An output gear is needed for a strain wave reducer, to turn at exactly the speed of the thin toothed sleeve inside it and pass on 55 N m, or 120 N m in an emergency stop. The sleeve has 160 teeth of module 0.4, with tips on 63.9 mm when round; two lobes running round inside lift it by 0.4 mm and let it fall as far between them, so each tooth also swings sideways. The gear centres in an 85 H6 seat of the output flange, takes six M4 screws from it on a 75 mm circle, has a fixed ring of the same diameter with 0.3 mm edge chamfers 14.5 mm from the flange face, and must be easy to tell from that ring; 500 are made a year, for use in grease.

Equal speed means equal teeth: 160. A sleeve tooth always comes back to the same space here but swings to and fro in it, so the spaces are wide, 0.92 mm at the tips and 0.51 mm at the roots before rounding. That leaves the ring's own teeth only 0.33 mm thick at the tip, but they widen to 0.76 mm at the root, where 0.3 mm radii ease the notch.

I turn it from 42CrMo4 tube at about 30 HRC, broach the teeth and grind the outside true to them. The six M4 holes are blind from the flange face, with 8 mm of thread. Their drill points stop about 3 mm short of the other face of the 14 mm ring. A 1 mm chamfer on the mounting edge marks the ring against its 0.3 mm neighbour.

The part in CadQuery (millimetres):

```python
"""Dynamic ring."""

import math
import cadquery as cq

RATIO = 80
FLEX_TEETH = 2 * RATIO
DYNAMIC_TEETH = FLEX_TEETH
EDGE = 0.3  # chamfers and lead-ins
RING_D = 85  # h5 pilot, for an H6 seat
RING_W = 14
RING_TIP_D = 63.7
RING_ROOT_D = 64.9
DYNAMIC_SPACE = (0.92, 0.51, 0.1, 0.3)  # wider, as a flexspline tooth swings to and fro in it
DYNAMIC_CHAMFER = 1  # on the mounting face; it tells the dynamic ring from the static one
BOLT_CIRCLE = 75
BOLTS = 6  # M4, class 12.9, with thread locker: on clean faces each ring holds 180 N m
BOLT_THREAD = (4, 0.7, 8, 10.5, 4.6)  # M4: diameter, pitch, depth of thread, depth of drill, diameter of countersink
DRILL_POINT = 140


def across(point):
    """The point's mirror image in the X axis."""
    return cq.Vector(point.x, -point.y)


def turned(point, angle):
    """The point turned about the origin, by an angle in degrees."""
    c, s = math.cos(math.radians(angle)), math.sin(math.radians(angle))
    return cq.Vector(c * point.x - s * point.y, s * point.x + c * point.y)


def rounded(before, corner, after, radius):
    """The start, middle and end of the arc that rounds a corner."""
    u, v = (before - corner).normalized(), (after - corner).normalized()
    half = u.getAngle(v) / 2
    reach = radius / math.tan(half)
    middle = corner + (u + v).normalized() * (radius / math.sin(half) - radius)
    return [corner + u * reach, middle, corner + v * reach]


def ring_teeth(teeth, space):
    """The outline of the room inside a ring's teeth, with a tooth space on the Y axis."""
    tip_width, root_width, tip_radius, root_radius = space
    foot, head = [cq.Vector(math.sqrt(d**2 - w**2) / 2, w / 2)
                  for d, w in ((RING_TIP_D, tip_width), (RING_ROOT_D, root_width))]
    side = [*rounded(turned(across(foot), 360 / teeth), foot, head, tip_radius),
            *rounded(foot, head, across(head), root_radius)]
    tooth = [across(point) for point in side] + side[::-1]
    points = [turned(point, 90 + i * 360 / teeth) for i in range(teeth) for point in tooth]
    edges = []
    last = points[-1]
    for start, middle, end in zip(points[::3], points[1::3], points[2::3]):
        edges += [cq.Edge.makeLine(last, start), cq.Edge.makeThreePointArc(start, middle, end)]
        last = end
    return cq.Wire.assembleEdges(edges)


def tapped_hole(thread):
    """A blind tapped hole that goes down from the origin: countersink, thread, core and drill point."""
    d, pitch, depth, drilled, mouth = thread
    core = (d - pitch) / 2
    point = core / math.tan(math.radians(DRILL_POINT / 2))
    return (
        cq.Workplane("XZ")
        .polyline([(0, 0), (0, -drilled - point), (core, -drilled), (core, -depth), (d / 2, -depth),
                   (d / 2, (d - mouth) / 2), (mouth / 2, 0)])
        .close()
        .revolve(360, (0, 0), (0, 1))
    )


def ring_blank(lower_chamfer):
    """The chamfered ring, before its holes and teeth."""
    inner, outer = RING_TIP_D / 2 - EDGE, RING_D / 2
    lead = 2 * EDGE  # half of it stays on the teeth
    return (
        cq.Workplane("XZ")
        .polyline([(inner + lead, 0), (outer - lower_chamfer, 0), (outer, lower_chamfer),
                   (outer, RING_W - EDGE), (outer - EDGE, RING_W),
                   (inner + lead, RING_W), (inner, RING_W - lead), (inner, lead)])
        .close()
        .revolve(360, (0, 0), (0, 1))
    )


bolt_hole = tapped_hole(BOLT_THREAD).rotate((0, 0, 0), (1, 0, 0), 180).val()
bolt_holes = (  # for the output flange
    cq.Workplane("XY")
    .polarArray(BOLT_CIRCLE / 2, 0, 360, BOLTS)
    .eachpoint(lambda place: bolt_hole.moved(place))
)
teeth = cq.Workplane("XY").add(ring_teeth(DYNAMIC_TEETH, DYNAMIC_SPACE)).toPending().extrude(RING_W)

result = ring_blank(DYNAMIC_CHAMFER).cut(bolt_holes).cut(teeth)
```
